Shape the right half of a tractor's hood, nose and roof in one; 30 a year. Measure x from midway between the axles (front negative), z from the ground.

The left half meets it on the centreline. Under its chin a battery drawer, up to z 597, slides out forward; its tail laps over a steel cover at x 672, up to z 950. Separate side panels fill an opening whose edge passes x/z -930/900, -905/1200, -826/1493, 0/1398 and 590/992; the corner at -826/1493 is rounded by 70 mm. Their inner faces lie up to 384 mm from the centreline. A steel cage inside, 304 mm out, offers seven ball studs along that edge.

Behind the nose stands a cooler with its front at x -1019, reaching z 1,500 and 174 mm out. It draws air through a 270 mm fan centred at z 1,265; a grille will be bonded over the inlet. Each half of the grille has twelve level slots of 150 x 14 mm, centred 92 mm out and 28 mm apart, from z 1,146 to 1,454. Leads go to a lamp bar at the top of the nose, 24 and 118 mm out at z 1,598 and 88 mm out at z 1,566, and to roof aerials at x -122 and 60, 22 mm out.

It lives outdoors in sun and frost and is lifted off for service.

For 30 a year a part this size wants a cheap, one-sided mould. I form it from 8 mm ASA sheet, which keeps its colour in sunlight and needs no paint, then rout the edges and openings. The mould's side outline is about 1.3 m² and its whole surface about 2.7, so the draw thins the sheet to about 4 mm on average, and to less in the corners.

The nose bulges forward at mid-height and tucks back under the chin, so it could not leave a mould upward. Drawn sideways it can. The roof would then lie parallel to the draw, so it rises slightly to a ridge on the centreline, which gives about 3° of draft there. The edge stops 0.08 mm short of the centreline to leave room for cement.

Twelve slots of 150 x 14 mm in the nose, in line with the grille's, let in the cooler's air: 247 cm², against 286 for half the fan's disc. They leave 14 mm webs, which the bonded grille backs. Ten round holes of 50 mm would leave wider webs and 196 cm², but the grille lies flat on the nose, and its bars would cover half: 99 cm² would stay open, a third of the half disc, which is too little for the fan. The left half's designer is asked for the same slots. The slots start 17 mm from the centreline, and the tape that backs the joint reaches 25 mm, so its designer is asked for a notch 9 mm deep and 16 mm high at each slot. Small holes of 20 and 16 mm pass the leads to lamp bar and aerials. The curved shoulder stiffens the long edge above the side opening.

The part in FreeCAD (millimetres):

```python
"""Right hood shell."""

import math

import FreeCAD as App
import Part
from FreeCAD import Vector

DOWN = Vector(0, 0, -1)
AFT = Vector(1, 0, 0)
SKIN = 4
CEMENT = 0.16
RAKE = 0.04
HOOD_HALF, HOOD_WIDEST, PLAN_R, FLANK_R, RIDGE = 384, (-350, 1060), 10500, 2800, 20
CHIN_Z = 620
TAIL_X = 690
HOOD_ROWS = [(-960, 575, -905, 560), (-1022, 626, -928, 650), (-1104, 702, -935, 740), (-1143, 800, -935, 820), (-1154, 900, -930, 900), (-1156, 1000, -924, 1000), (-1151, 1100, -916, 1100),
             (-1138, 1200, -906, 1190), (-1114, 1300, -890, 1275), (-1082, 1400, -870, 1350), (-1054, 1490, -852, 1410), (-1046, 1555, -840, 1445), (-1050, 1600, -832, 1462), (-1047, 1626, -826, 1471),
             (-1026, 1637, -818, 1478), (-970, 1636, -804, 1485), (-880, 1632, -770, 1490), (-720, 1624, -690, 1490), (-500, 1609, -510, 1481), (-290, 1588, -310, 1458), (-90, 1557, -120, 1425),
             (100, 1513, 55, 1382), (270, 1438, 205, 1323), (420, 1330, 345, 1238), (545, 1194, 460, 1140), (640, 1046, 555, 1035), (715, 905, 625, 940), (770, 780, 690, 830)]
SHOULDER = [-0.2, -0.1, 0, 0.1, 0.2, 0.3, 0.4, 0.5, 0.6, 0.7, 0.8, 0.9, 1, 1.04]  # stations from the seam (0) to the crown (1)
SEAM_ARCS = [[(-930, 900), (-905, 1200), (-826, 1493)], [(-826, 1493), (-400, 1470), (0, 1398)], [(0, 1398), (330, 1248), (590, 992)]]
AIR_SLOTS = (92, 1300), (12, 28, 150, 14)  # in line with the grille's: middle (out, z); count, pitch, length, width
BAR_WAYS = (24, 118)
BAR_WAY_Z = 1598
NOSE_STOP_AT = (-1062, 1566)
NOSE_STOP_WAY = 88
DOME_X = 60
GNSS_X = -122
ANTENNA_WAY = 22


def flank(x, z):
    """Half the hood's inside width: gently crowned in plan and upright."""
    return HOOD_HALF - (x - HOOD_WIDEST[0]) ** 2 / (2 * PLAN_R) - (z + RAKE * x - HOOD_WIDEST[1]) ** 2 / (2 * FLANK_R)


def spline(points, parameters):
    curve = Part.BSplineCurve()
    curve.interpolate(Points=points, Parameters=[float(t) for t in parameters])
    return curve


# crown and seam in side view, as (x, z)
GUIDES = [spline([Vector(row[k], row[k + 1], 0) for row in HOOD_ROWS], range(len(HOOD_ROWS))) for k in (0, 2)]


def shell_point(row, t):
    """The left half (negative y) of nose and roof, mirrored at the end: a shoulder that leaves the flank at the door seam and meets the other half in a faint ridge."""
    crown, seam = (guide.value(row) for guide in GUIDES)
    poles = [(0, 1), (0.4, 1), (0.8, 1), (1 - 0.6 * RIDGE / (crown - seam).Length, 0.6), (1, 0)]
    out, wide = (sum(math.comb(4, k) * t ** k * (1 - t) ** (4 - k) * p[i] for k, p in enumerate(poles)) for i in (0, 1)) if t > 0 else (1.6 * t, 1)
    p = seam + (crown - seam) * out
    return Vector(p.x, -flank(p.x, p.y) * wide, p.y)


def outward(surface, u, v):
    return (surface(u + 0.001, v) - surface(u - 0.001, v)).cross(surface(u, v + 0.001) - surface(u, v - 0.001)).normalize()


def layer(surface, u, stations, height):
    """A section of the surface, raised by height."""
    return [surface(u, v) + outward(surface, u, v) * height for v in stations]


def flattened(points, surface, u, stations):
    """The points, brought into the plane of their section."""
    a, b, c = (surface(u, stations[k]) for k in (0, len(stations) // 2, -1))
    normal = (b - a).cross(c - a).normalize()
    return [p - normal * normal.dot(p - a) for p in points]


def skin(surface, rows, stations, low=0, high=SKIN):
    """A wall of even thickness, lofted through sections of the surface."""
    wires = []
    for u in rows:
        inner, outer = (layer(surface, u, stations, h) for h in (low, high))
        if u in (rows[0], rows[-1]):
            inner, outer = (flattened(p, surface, u, stations) for p in (inner, outer))
        wires.append(Part.Wire([spline(inner, stations).toShape(), Part.makeLine(inner[-1], outer[-1]),
                                spline(outer, stations).toShape(), Part.makeLine(outer[0], inner[0])]))
    return Part.makeLoft(wires, True, False, False, 8)


def steps(first, last, count):
    return [first + (last - first) * k / count for k in range(count + 1)]


SHELL_ROWS = steps(0, len(HOOD_ROWS) - 1, 2 * len(HOOD_ROWS) - 2)


def arc_corner(first, second, corner, r):
    """Start, middle and end of a fillet inside two circles that meet at the corner."""
    c1, c2 = first.Center, second.Center
    d1, d2 = first.Radius - r, second.Radius - r
    along = c2 - c1
    gap = along.Length
    along.normalize()
    a = (d1 ** 2 - d2 ** 2 + gap ** 2) / (2 * gap)
    h = math.sqrt(d1 ** 2 - a ** 2)
    across = along.cross(Vector(0, 1, 0))
    centre = min((c1 + along * a + across * s for s in (h, -h)), key=lambda p: (p - corner).Length)
    return (c1 + (centre - c1).normalize() * first.Radius,
            centre + (corner - centre).normalize() * r,
            c2 + (centre - c2).normalize() * second.Radius)


def line_corner(before, corner, after, r):
    """Start, middle and end of a fillet between two lines that meet at the corner."""
    back, on = (before - corner).normalize(), (after - corner).normalize()
    half = math.acos(back.dot(on)) / 2
    reach = r / math.tan(half)
    return (corner + back * reach,
            corner + (back + on).normalize() * (r / math.sin(half) - r),
            corner + on * reach)


def aperture():
    """The side opening of the hood, which doors, pillar and sill fill."""
    front, top, rear = ([Vector(x, 0, z) for x, z in arc] for arc in SEAM_ARCS)
    upper = arc_corner(Part.Circle(*front), Part.Circle(*top), top[0], 70)
    lower = line_corner(rear[2], Vector(675, 0, 865), Vector(800, 0, 865), 20)
    edges = [Part.Arc(front[0], front[1], upper[0]).toShape(),
             Part.Arc(*upper).toShape(),
             Part.Arc(upper[2], top[1], top[2]).toShape(),
             Part.Arc(*rear).toShape(),
             Part.makeLine(rear[2], lower[0]),
             Part.Arc(*lower).toShape()]
    points = [lower[2], Vector(800, 0, 865), Vector(800, 0, 500), Vector(-938, 0, 500), front[0]]
    edges += [Part.makeLine(p, q) for p, q in zip(points, points[1:])]
    return Part.Face(Part.Wire(edges))


def crown_at(axis, value, rows):
    """The row at which the crown passes that x (axis 0) or z (axis 1)."""
    return min(steps(*rows, 400), key=lambda u: abs(GUIDES[0].value(u)[axis] - value))


def shell_holes(side=-1):
    """Cable ways to lamp bar and antennas."""
    holes = []
    spots = [(y, 1, BAR_WAY_Z, 20, (11, 13)) for y in BAR_WAYS] + [(ANTENNA_WAY, 0, x, 16, (18, 23)) for x in (GNSS_X, DOME_X)]
    spots.append((NOSE_STOP_WAY, 1, NOSE_STOP_AT[1], 20, (10, 12)))
    for y, axis, value, d, rows in spots:
        p = shell_point(crown_at(axis, value, rows), 1)
        at = Vector(p.x - 10, side * y, value) if axis else Vector(value, side * y, p.z + 15)
        holes.append(Part.makeCylinder(d / 2, 45, at, AFT if axis else DOWN))
    return holes


def air_slots():
    (y, z), (count, pitch, length, width) = AIR_SLOTS
    x = -1000  # behind the nose, which the slots pass through forward
    r = width / 2
    left, right = -y - length / 2 + r, -y + length / 2 - r
    slots = []
    for k in range(count):
        mid = z + (k - (count - 1) / 2) * pitch
        a, b = Vector(x, left, mid - r), Vector(x, right, mid - r)
        c, d = Vector(x, right, mid + r), Vector(x, left, mid + r)
        wire = Part.Wire([Part.makeLine(a, b),
                          Part.Arc(b, Vector(x, right + r, mid), c).toShape(),
                          Part.makeLine(c, d),
                          Part.Arc(d, Vector(x, left - r, mid), a).toShape()])
        slots.append(Part.Face(wire).extrude(Vector(-200, 0, 0)))
    return slots


def make_left_hood_shell():
    outline = Part.makeBox(2000, 500, 1200, Vector(TAIL_X - 2000, -CEMENT / 2 - 500, CHIN_Z))
    outline = outline.cut(aperture().extrude(Vector(0, -600, 0)))
    shell = skin(shell_point, SHELL_ROWS, SHOULDER).common(outline)
    return shell.cut(shell_holes() + air_slots())


piece = make_left_hood_shell()

result = piece.mirror(Vector(0, 0, 0), Vector(0, 1, 0))
Part.show(result)
```
